- Seals the lid of a small die-cast electronics case on a vehicle against rain, dust and splashing mud.
- Datum: the centre of the case's rim. The case is 130 x 110 mm outside, with 6 mm corner radii and walls 4 mm thick.
- In each corner, a 13 mm square post centred at (±59, ±49) mm holds an M4 lid screw.
- Round each screw, a fixed stop of 6.5 mm diameter rises 2 mm above the rim. The flat lid comes down on these stops.
- The lid is opened for service and closed again.
- Circuit board and leads fill the inside; nothing may hang into it.
- 200 a year.

The stops set the closed gap at 2 mm, whatever the torque on the screws. What remains to choose is a material that fills that gap with little force, since only four M4 screws pull on a flat lid. Closed-cell foam does so and takes up no water; solid rubber would bow the lid between the screws.

The sheet is 3 mm thick, so the lid squeezes it by a third. That leaves some reserve for an uneven rim.

The outline follows the case, and the inside follows walls and corner posts. So the gasket uses the whole 4 mm land and nothing hangs inward. It is one closed frame, without joints that could leak. The four holes are 7 mm, 0.25 mm clear of the stops all round: they locate the gasket while the lid goes on, and no foam is caught on top of a stop. It is cut flat by laser.

The model, in CadQuery:

```python
"""Case gasket. The lid squeezes it down to the case's four stops."""

import cadquery as cq

CASE = (130, 110, 36)
GASKET_T = 3
LID_STOP_D = 6.5
LID_HOLES = [(x, y) for x in (-59, 59) for y in (-49, 49)]


def case_room():
    corners = cq.Workplane("XY").pushPoints(LID_HOLES).rect(13, 13).extrude(GASKET_T)
    return (
        cq.Workplane("XY")
        .rect(CASE[0] - 8, CASE[1] - 8)
        .extrude(GASKET_T)
        .cut(corners)
    )


result = (
    cq.Workplane("XY")
    .rect(*CASE[:2])
    .extrude(GASKET_T)
    .edges("|Z")
    .fillet(6)
    .cut(case_room())
    .pushPoints(LID_HOLES)
    .circle(LID_STOP_D / 2 + 0.25)
    .cutBlind(GASKET_T)
)
```
